A pair of these legs joins a camera crane's tip, which fits a 110 mm gap, to the tubular arm that holds the camera head. Measured from the 12 mm hole for the crane's pivot bolt, an 8 mm hole for its levelling wire lies 90 mm along the leg and the arm's end lies 145 mm along it, all on one line. The arm is 110 mm wide; each leg lies against one of its 50 mm deep sides, which have 3 mm corner radii. The pair carries up to 110 N m of bending at the wire hole, crane movements included, outdoors. We need 120 a year.

Each leg is a flat strip, so I laser-cut it from 6 mm aluminium plate and weld it to the arm. Its 44 mm width matches the flat between the tube's corner radii, so it bears on the tube over its full width.

The strip overlaps the tube by 70 mm to give the weld length. Its ends are full rounds: the pivot hole sits 22 mm from the end, at the centre of the round, so there is 16 mm of metal all round the bolt.

The wire hole is the section to check. With an 8 mm hole in a 44 x 6 mm strip, the section modulus is 1,924 mm³. Half of 110 N m gives 29 MPa, low even for aluminium softened by welding. Both holes are cut with the outline, which fixes their 90 mm spacing. Both legs are the same piece, turned over.

The model, in CadQuery:

```python
"""Fork leg. x runs from the arm's end toward the pivot hole, which lies at 145."""

import cadquery as cq

LEG_W, LEG_T, LEG_LAP, LEG_L = 44, 6, 70, 167
PIVOT_D, WIRE_HOLE_D, WIRE_HOLE_AT = 12, 8, 55  # the crane's pivot bolt and levelling wire


def fork_leg_outline():
    return cq.Workplane("XY").center((LEG_L - LEG_LAP) / 2, 0).slot2D(LEG_L + LEG_LAP, LEG_W)


leg = fork_leg_outline().extrude(LEG_T)
leg = leg.cut(
    cq.Workplane("XY").center(LEG_L - LEG_W / 2, 0).circle(PIVOT_D / 2).extrude(LEG_T)
)
leg = leg.cut(
    cq.Workplane("XY").center(WIRE_HOLE_AT, 0).circle(WIRE_HOLE_D / 2).extrude(LEG_T)
)

result = leg
```
